A bar is needed across the top of a round grease tank. It holds two fixed blades that stop the grease from circling with the paddles, and it backs up the guard over the opening.

Heights count from the top of the two lugs that carry the bar, radii from the tank's axis.

- **Lugs:** opposite each other, 40 wide, with M6 threads at radius 136.
- **Tank:** bore of 308.
- **Blades:** steel angle 30 x 30, hanging from the bar's underside between radius 65 and 95 on each side. Grease pushes each sideways with up to 190 N, 223 below the lugs' top, in opposite directions.
- **Guard:** a grating that lies on the bar, with a solid strip 40 wide above it. Someone may lean on it with 200 N, and it has only 6 to give before the mesh is too near the paddles.

Grease is filled in by hand through the mesh. We make 300 a year.

Two loads meet in this bar: a person leaning on the guard, and the blades twisting it from below. Plain flat bar handles both, so it is sawn from 40 x 10 in S235 and drilled twice, then zinc-plated once the blades are welded on.

- **Width 40:** hides under the guard's solid strip, so it closes no mesh to the grease. It leaves 5 on each side of the 30 mm angles for their welds.
- **Length 296:** the corners keep almost 5 from the tank's wall.
- **Thickness 10:** 200 N in the middle of the 272 span bends it by 0.12 mm. A bar of 5 would give eight times that, nearly 1 of the guard's 6.
- **Twist:** each blade turns the bar with 190 N × 228 mm = 43 N m. If the middle takes it alone, that is about 38 MPa.

The two holes are 7 for M6, which leaves play for lugs that are welded in.

The part in build123d (millimetres):

```python
"""Fixed bar. z = 0 is its upper face, 10 above the lugs' top."""

from build123d import *

M6_HOLE = 7  # the coarse clearance, for welded and folded work
LUG_BOLT_R = 136
FIXED_BAR_L, FIXED_BAR_W, FIXED_BAR_T = 296, 40, 10


def block(x0, x1, y0, y1, z0, z1, radius=0):
    """A block between those faces, its edges along z rounded."""
    with BuildPart() as part:
        with Locations(((x0 + x1) / 2, (y0 + y1) / 2, (z0 + z1) / 2)):
            Box(abs(x1 - x0), abs(y1 - y0), abs(z1 - z0))
        if radius:
            fillet(part.edges().filter_by(Axis.Z), radius)
    return part.part


def slab(w, h, z0, z1, radius=0):
    return block(-w / 2, w / 2, -h / 2, h / 2, z0, z1, radius)


with BuildPart() as bar:
    add(slab(FIXED_BAR_L, FIXED_BAR_W, -FIXED_BAR_T, 0))
    with GridLocations(2 * LUG_BOLT_R, 0, 2, 1):
        Hole(M6_HOLE / 2)

result = bar.part
```
